In a sealed, dry gripper drive, a piece must hold a 28 mm gear motor in line with a spindle and clamp the spindle's bearing, which can push aft with 1.6 kN; the motor's torque is up to 1.4 N m. Counting aft from the bearing's rear face: the bearing sits in a 22 mm bore of the front housing, which ends at 2 mm and there holds a 2 mm pin, 13.7 mm off the axis and standing out 5 mm; the outer tube screws on, has a 32 mm bore, and steps in to 30 mm at 24 mm, where the motor's face also lies. The motor has a boss 16 mm across and 2 mm high and four M3 threads, 5 mm deep, on a 22 mm circle, and on its shaft turns a hub 14 mm across, whose set screw at 14 mm must be reached from the side; only the bearing's outer 2 mm may be touched. Thirty are needed yearly.

This piece is a thrust column as much as a motor bracket. As the tube is screwed on, its step pushes the mount forward against the bearing's outer ring. I turn it from 6061, so that the motor's seat and the bearing's lip share one axis.

The body is 31.9 mm across, and a lip of 21.9 mm enters the housing's bore. The lip is 2.3 mm long, and so leaves a gap of 0.3 mm at the housing's end, which sends the clamping force through the bearing. A gap of 0.1 mm would be too small: a bearing of normal tolerance may be 0.12 mm narrower than its nominal width, and the mount would then stop on the housing and leave the bearing 0.02 mm loose. With 0.3 mm, at least 0.18 mm of gap remains. The tube must not stop early either: its front end stands only 0.2 mm off the housing's collar, and a narrow bearing leaves 0.08 mm of that for the errors of three turned lengths. I ask the tube's designer to make that end 0.3 mm shorter, which leaves 0.38 mm. The 1.6 kN presses hardest on the tube's step, where a ring 0.46 mm wide, or 44 mm², bears it with 36 MPa.

The screw heads sink 8 mm, clear of the bearing. An M3 x 20 then reaches 4 mm into the motor. A 16.1 mm bore centres the motor's boss and clears the hub by 1 mm.

The pin enters a 2.2 mm hole and takes the torque: 1.4 / 0.0137 = 102 N. A 5 mm side hole lets a key through to the set screw.

The model, in CadQuery:

```python
"""Motor mount. z points forward along the axis, and the bearing's rear face lies at z = -96."""

import cadquery as cq

CLEAR = {2: 2.4, 2.5: 2.9, 3: 3.4, 4: 4.5, 5: 5.5, 6: 6.6}
COLLAR_END = -82
GRIP_SPIGOT = 16
MOUNT_PIN = (2, 10)
MOUNT_PIN_R = 13.7
BEARING, BEARING_FRONT, MOUNT_D, MOTOR_FACE = (8, 22, 11), -85, 32, -120  # 30/8, which takes the screw's thrust both ways
MOTOR_PCD = 22
MOTOR_BOSS = 16
SET_SCREW_Z = -110

SPIGOT_END = COLLAR_END - GRIP_SPIGOT
BEARING_REAR = BEARING_FRONT - BEARING[2]
MOTOR_SINK = 8
MOUNT_GAP = 0.3  # to the housing's end, so that even a narrow bearing is clamped
KEY_WAY = (5, 10)

r, lip = MOUNT_D / 2 - 0.04, BEARING[1] / 2 - 0.05
mount = (
    cq.Workplane("XZ")
    .polyline([
        (9.5, BEARING_REAR),
        (lip, BEARING_REAR),
        (lip, SPIGOT_END - MOUNT_GAP),
        (r - 0.4, SPIGOT_END - MOUNT_GAP),
        (r, SPIGOT_END - MOUNT_GAP - 0.4),
        (r, MOTOR_FACE + 0.5),
        (r - 0.5, MOTOR_FACE),
        (MOTOR_BOSS / 2 + 0.05, MOTOR_FACE),
        (MOTOR_BOSS / 2 + 0.05, BEARING_REAR - MOTOR_SINK),
        (9.5, BEARING_REAR - MOTOR_SINK),
    ])
    .close()
    .revolve(360, (0, 0), (0, 1))
)

# motor screws
mount = (
    mount.copyWorkplane(cq.Workplane("XY", origin=(0, 0, BEARING_REAR)))
    .polarArray(MOTOR_PCD / 2, 45, 360, 4)
    .cboreHole(CLEAR[3], 6, MOTOR_SINK)
)

# the pin takes the motor's torque
mount = (
    mount.copyWorkplane(cq.Workplane("XY", origin=(0, MOUNT_PIN_R, SPIGOT_END)))
    .circle((MOUNT_PIN[0] + 0.2) / 2)
    .cutBlind(-(MOUNT_PIN[1] / 2 + 1))
)

# way for the set screw's key
mount = (
    mount.copyWorkplane(cq.Workplane("YZ", origin=(MOUNT_D / 2, 0, SET_SCREW_Z)))
    .circle(KEY_WAY[0] / 2)
    .cutBlind(-KEY_WAY[1])
)

result = mount
```
